Two linear rails run along a cold-formed steel tube, 2,005 mm long with a 6 mm wall. The tube's top is not flat enough to carry them. Design the piece that goes between tube and rail, one under each rail.

Measure from the tube's fixed end. The rail is a size 25 profile rail, 23 mm wide and 1,920 mm long, starting at 5 mm. It has 32 M6 screws at 60 mm pitch, the first 30 mm from the rail's end. Its underside must lie 8 mm above the tube, in one plane with the other rail. A sheet-metal end cap rests on the piece and takes one M5 screw at 1,985 mm.

Each guide block can pull the rail up with 3.5 kN and push it sideways with 1.6 kN. The rail must be straight without being aligned by eye. We need 120 a year.

Welding will bend whatever we put on the tube, so the pad needs metal to machine away afterwards. I saw it from 40 x 12 mm S235 flat bar, as long as the tube, weld it on and face it to 11 mm. Both rail seats can then be milled to one height.

The seat is 3 mm deep, which leaves 8 mm under the rail. It is 25 mm wide for a 23 mm rail: the rail is pushed against one wall, and 2 mm stays free on the other side. The seat runs out at the fixed end and stops 6 mm past the rail's other end. Beyond it the full height remains for the end cap's M5.

The M6 threads go through pad and tube wall together, 14 mm of steel. If a single screw took a block's whole 3.5 kN, its stress would be 3,500 / 20.1 = 174 MPa, which a class 8.8 screw carries easily.

CAD program (CadQuery, mm):

```python
"""Rail pad. The tube's fixed end is at x = -305, and its top at z = 0."""

import cadquery as cq

RAIL_W = 23  # size 25, ISO 12090 profile rails
RAIL_PITCH = 60
RAIL_ROOM, RAIL_RUN_OUT = 2, 6  # a rail lies against one wall of its milled seat, and so far from the other and from its ends
BEAM_X = (-305, 1700)
PAD_W, PAD_Z, RAIL_Z, TRAVERSE_RAIL = 40, (452, 463), 460, (-300, 1620)
BEAM_CAP_SCREW_X = 1680


def mid(pair):
    return (pair[0] + pair[1]) / 2


def wider(pair, by):
    return (pair[0] - by, pair[1] + by)


def block(x, y, z):
    return cq.Workplane("XY").box(x[1] - x[0], y[1] - y[0], z[1] - z[0]).translate((mid(x), mid(y), mid(z)))


def pegs(points, d, length):
    return cq.Workplane("XY").pushPoints(points).circle(d / 2).extrude(length)


def rail_holes(span):
    count = int((span[1] - span[0] - 16) // RAIL_PITCH) + 1
    return [mid(span) + RAIL_PITCH * (k - (count - 1) / 2) for k in range(count)]


height = PAD_Z[1] - PAD_Z[0]

# seat of a size 25 rail; its datum wall lies at -y
pad_seat = block(
    wider((BEAM_X[0], TRAVERSE_RAIL[1]), RAIL_RUN_OUT),
    (-RAIL_W / 2, RAIL_W / 2 + RAIL_ROOM),
    (RAIL_Z - PAD_Z[0], height),
).edges("|Z").fillet(RAIL_RUN_OUT - 0.5)

pad = (
    block(BEAM_X, (-PAD_W / 2, PAD_W / 2), (0, height))
    .cut(pad_seat)
    .cut(pegs([(x, 0) for x in rail_holes(TRAVERSE_RAIL)], 6, height))
    .cut(pegs([(BEAM_CAP_SCREW_X, 0)], 5, height))
)

result = pad
```
